- Casing of a turbomolecular pump: it joins the chamber, encloses the blades and holds the upper magnet bearing in the inlet. The 32 kg pump hangs from it.
- Heights are from its seat on the lower body, which has a 228.9 mm spigot, an O-ring 229 × 3 and 18 M6 screws from below on a 252 mm circle. They stand 18° apart, with the two at ±9° left out over the foreline port, which lies at −5°.
- Stator stack: 228.8 mm, top at 117. An O-ring 222 × 3 on its step at 115.2 must press it down; the stack's height may vary.
- Rotor: blades at 44–108 mm radius, up to 115.75; shaft top at 122.
- Chamber: DN 250 ISO-K, face at 153. At least 1,100 l/s must pass.
- Magnet carrier: 29.98 mm pilot, 34 mm flange on a shim at 131, M36 × 1 lock ring above. It pushes up with about 280 N.
- Hub cap: 78 mm across, 6 mm thick, on the hub's top at 143, with six M3 screws on a 62 mm circle.
- Vent: G 1/8 at 49, feeding air all round the stack.
- 2,000 N along the axis; 1 bar outside.
- Yearly: 600.

Gas has to get past whatever holds the bearing. Three struts 10 mm wide cover 3 × 10 × (109 − 42.5) = 20 cm² of the blades' 306 cm². At least 19 mm high, they are strong enough: 93 N each × 66.5 mm / (10 × 19² / 6) = 10 MPa. Between them the inlet opens as a funnel, from 218 to 254 mm.

Hub, struts and wall are one piece of 6061-T6, so the magnets are centred from the same axis as the stack. It is turned, and the windows are then milled with 6 mm corners.

The shoulder over the stack lies at 117.6 mm. It squeezes the O-ring from 3 to 2.4 mm and stays 0.6 mm clear of the rings, so a stack up to about 0.35 mm too tall does not hold the housing off its seat.

A groove 8 mm wide behind the stack spreads the venting air. The wall is about 15 mm thick; vacuum loads it with only 0.1 × 130 / 15 = 0.9 MPa. Its strength against a bursting rotor is still to be worked out.

The model, in CadQuery:

```python
"""Housing."""

import cadquery as cq

HOUSING_Z = 229
INLET_Z = 382
HOUSING_H = INLET_Z - HOUSING_Z
HOUSING_R = 133.5
BORE_R = 114.5
EDGE_BREAK = 0.3  # on edges that a hand meets
FORELINE_A = -5
OIL_A = 40
# threads: diameter, pitch
M3 = (3, 0.5)
M6 = (6, 1)
M36F = (36, 1)
G8 = (9.73, 0.907)
# stages: rotor, stator
INLET, MIDDLE, OUTLET = (14, 9.5), (8, 6.5), (4, 3.5)
TIP_R = 108
TIP_GAP = 1
ROW_GAP = 1.25
SPIGOT_H = 7
STACK = [OUTLET] * 5 + [MIDDLE] * 2 + [INLET]


def pitch(stage):
    rotor, stator = stage
    return rotor + stator + 2 * ROW_GAP


STACK_H = SPIGOT_H + sum(map(pitch, STACK))
FLANGE_R, FLANGE_T, RECESS_R, RECESS_H, NECK_R, MOUTH_R = 145, 12, 130.5, 4.5, 137, 127
WIRE_GROOVE = (4, 3)  # from the flange's back, wide: for a collar flange's retaining wire
RIBS = [((132.6, 34.5), (130, 39.5)), ((133.2, 49), (129.8, 58.5)), ((132.5, 66), (129.5, 74)), ((131.5, 80.5), (129.3, 87))]
SPIDER_Z, SPIDER_TOP, SPIDER_R, STRUT_W, VENT_Z = 124, 143, 42.5, 10, 49
BOLT_R = 126
CLAW_GROOVE, SEAL_R, SEAL_H, SHOULDER_Z = (137.5, 142.5, 2), 118.4, 2.3, STACK_H + 0.6
HUB_BORE = 30
HUB_LEDGE = 131
HUB_THREAD_Z = 135


def turn(angle):
    return cq.Location((0, 0, 0), (0, 0, 1), angle)


BOLT_ANGLES = [a for a in range(-171, 180, 18) if abs(a - FORELINE_A) > 18]
HOUSING_BOLTS = [turn(a) * cq.Location((BOLT_R, 0, 0), (1, 0, 0), 180) for a in BOLT_ANGLES]
CAP_BOLTS = [turn(a) * cq.Location((31, 0, SPIDER_TOP)) for a in range(30, 360, 60)]
# z points away from the pump's axis and y points up
VENT = turn(OIL_A) * cq.Location(cq.Plane(origin=(130, 0, VENT_Z), xDir=(0, 1, 0), normal=(1, 0, 0)))


def tapped(places, thread, depth, beyond=3):
    """Cutters for tapped holes, each with its pilot drilled `beyond` the thread."""
    thread_d, thread_pitch = thread
    r = round(thread_d - thread_pitch, 1) / 2
    bottom = -(depth + beyond)
    cutter = (
        cq.Workplane("XZ")
        .polyline([(0, 0), (thread_d / 2, 0), (thread_d / 2, -depth), (r, -depth), (r, bottom), (0, bottom - 0.6 * r)])
        .close()
        .revolve(360, (0, 0, 0), (0, 1, 0))
        .val()
    )
    return cq.Compound.makeCompound([cutter.moved(place) for place in places])


def housing_section():
    """The half section of the housing, in (radius, z)."""
    hub_d, hub_pitch = M36F
    back, core = HOUSING_H - FLANGE_T, hub_d / 2 - 0.54 * hub_pitch
    throat = TIP_R + TIP_GAP
    claw_in, claw_out, claw_depth = CLAW_GROOVE
    wire_z, wire_top = back + WIRE_GROOVE[0], back + sum(WIRE_GROOVE)
    outline = cq.Workplane("XY").polyline([
        (HUB_BORE / 2, SPIDER_Z), (throat, SPIDER_Z), (throat, SHOULDER_Z), (BORE_R, SHOULDER_Z),
        (BORE_R, VENT_Z + 5), (BORE_R + 1, VENT_Z + 5), (BORE_R + 1, VENT_Z - 3), (BORE_R, VENT_Z - 3),
        (BORE_R, SEAL_H + 0.5), (BORE_R + 0.3, SEAL_H), (SEAL_R, SEAL_H), (SEAL_R, 0),
        (HOUSING_R - 0.4, 0), (HOUSING_R, 0.4), (HOUSING_R, 29),
    ])
    for crest, valley in RIBS:
        outline = outline.threePointArc(crest, valley)
    outline = (
        outline.radiusArc((NECK_R, back), 900)
        .polyline([
            (claw_in - EDGE_BREAK, back), (claw_in, back + EDGE_BREAK), (claw_in, back + claw_depth),
            (claw_out, back + claw_depth), (claw_out, back + EDGE_BREAK), (claw_out + EDGE_BREAK, back),
            (FLANGE_R - 0.5, back), (FLANGE_R, back + 0.5),
            (FLANGE_R, wire_z - EDGE_BREAK), (FLANGE_R - EDGE_BREAK, wire_z), (FLANGE_R - 1.2, wire_z),
            (FLANGE_R - 1.2, wire_top), (FLANGE_R - EDGE_BREAK, wire_top), (FLANGE_R, wire_top + EDGE_BREAK),
            (FLANGE_R, HOUSING_H - 0.5), (FLANGE_R - 0.5, HOUSING_H),
            (RECESS_R + EDGE_BREAK, HOUSING_H), (RECESS_R, HOUSING_H - EDGE_BREAK),
            (RECESS_R, HOUSING_H - RECESS_H), (MOUTH_R - 2, HOUSING_H - RECESS_H),
            (SPIDER_R - 1, SPIDER_TOP), (hub_d / 2, SPIDER_TOP), (hub_d / 2, HUB_THREAD_Z), (core, HUB_THREAD_Z),
            (core, HUB_LEDGE), (HUB_BORE / 2, HUB_LEDGE),
        ], includeCurrent=True)
        .close()
    )
    valleys = cq.selectors.BoxSelector((129, 39, -1), (131, 88, 1))
    return cq.Sketch().face(outline.val()).vertices(valleys).fillet(2).reset()


def spider_windows():
    """The inlet funnel, less the hub and its three struts."""
    throat = TIP_R + TIP_GAP
    windows = (
        cq.Workplane("XZ")
        .polyline([(SPIDER_R, SPIDER_Z), (throat, SPIDER_Z), (MOUTH_R, HOUSING_H - RECESS_H), (SPIDER_R, HOUSING_H - RECESS_H)])
        .close()
        .revolve(360, (0, 0, 0), (0, 1, 0))
    )
    strut = cq.Workplane("XY").box(FLANGE_R, STRUT_W, HOUSING_H, centered=(False, True, False))
    for angle in (0, 120, 240):
        windows = windows.cut(strut.rotate((0, 0, 0), (0, 0, 1), angle))
    return windows.edges().filter(lambda e: e.BoundingBox().zlen > 10).fillet(6)


housing = (
    cq.Workplane("XZ")
    .placeSketch(housing_section())
    .revolve(360, (0, 0, 0), (0, 1, 0))
    .cut(spider_windows())
)
housing = housing.edges("%HYPERBOLA").chamfer(EDGE_BREAK)  # along the struts, and on round each window

spot_face = cq.Workplane(cq.Plane(VENT)).circle(11).extrude(5)
housing = (
    housing.cut(tapped(HOUSING_BOLTS, M6, 17))
    .cut(tapped(CAP_BOLTS, M3, 8, 12))  # drilled through: no trapped air
    .cut(spot_face)
    .cut(tapped([VENT], G8, 10))  # the drill's point opens into the groove round the stack
)

result = housing
```
